One shaft links motor, gearbox and brake inside a driven wheel. Distances are from its brake end.

- Brake hub: bore 25, from 4 to 29.
- Ball bearing 25 x 52 x 15: from 38 to 53, against a shoulder.
- The gearbox's sun gear: bore 28, from 223 to 268, against a shoulder.
- Coupling: bore 28, from 398 on. The motor's own shaft enters it from the far side, with its tip at 438.
- All three hubs have keyways for keys 8 wide and 7 high.
- Between them the shaft runs through bores of at least 40.

Torque reaches 36 Nm from the motor and 32 Nm from the brake, in both directions, at 1450 rpm. The shaft must slide in from the brake side with the gearbox in place. 80 a year.

Everything slides in from one side, so the diameters must step so that sun and coupling pass over the motor end and bearing and brake over the other. That gives 28, then 30 in the middle, then 25. The 30 makes both shoulders and still clears the 40 bores by 5 all round.

The length is 436, which leaves 2 to the motor shaft's tip. I turn it from 42CrMo4 against a centre and grind the bearing's seat.

Torque is modest: 32 Nm on the 25 end, with about 21 of sound core beside the keyway, gives 18 MPa. The keys matter more. The brake's key, 20 long, has 12 of straight flank standing 3 proud: 32 Nm/12.5 mm/36 mm² is 71 MPa. The other two are 32 long. All three keyways are 4 deep and lie in one line, so they are milled in one clamping.

CAD program (CadQuery, mm):

```python
"""Sun shaft."""

import cadquery as cq

SLIDE = 0.04
EDGE = 0.5  # lead-in chamfer on turned pieces
FORK_Y = 162
FORK_T = 50
FORK_SEAT = (254, 2)
FORK_OUT = FORK_Y + FORK_T
SUN_Y = (-45, 0)
TRUNNION_FLANGE = (250, 20)
TRUNNION_SEAT = FORK_OUT - FORK_SEAT[1]
TRUNNION_FACE = TRUNNION_SEAT + TRUNNION_FLANGE[1]
MOTOR_SHAFT = (28, 60)
KEY_W = 8
KEY_H = 7
KEY_SUNK = 4
SHAFT_D, SHAFT_ENDS, BRAKE_BORE = 30, (-268, 168), 25
SHAFT_KEYS = ((149, 32, MOTOR_SHAFT[0]), (-22, 32, MOTOR_SHAFT[0]), (-251, 20, BRAKE_BORE))  # place, length, on which diameter
BALL_BEARING = (BRAKE_BORE, 52, 15)  # 6205

BEARING_Y = BALL_BEARING[2] - TRUNNION_FACE

shaft = (
    cq.Workplane("XY")
    .circle((BRAKE_BORE + 0.01) / 2)
    .extrude(BEARING_Y - SHAFT_ENDS[0])
    .faces(">Z")
    .workplane()
    .circle(SHAFT_D / 2)
    .extrude(SUN_Y[0] - BEARING_Y)
    .faces(">Z")
    .workplane()
    .circle((MOTOR_SHAFT[0] - SLIDE / 2) / 2)
    .extrude(SHAFT_ENDS[1] - SUN_Y[0])
)
shaft = shaft.faces("<Z or >Z").edges().chamfer(EDGE)
shaft = shaft.edges("%CIRCLE").edges(cq.selectors.RadiusNthSelector(-1)).chamfer(EDGE)

for y, length, d in SHAFT_KEYS:
    keyway = (
        cq.Workplane("YZ")
        .workplane(offset=d / 2 - KEY_SUNK)
        .center(0, y - SHAFT_ENDS[0])
        .slot2D(length, KEY_W, 90)
        .extrude(KEY_H)
    )
    shaft = shaft.cut(keyway)

result = shaft
```
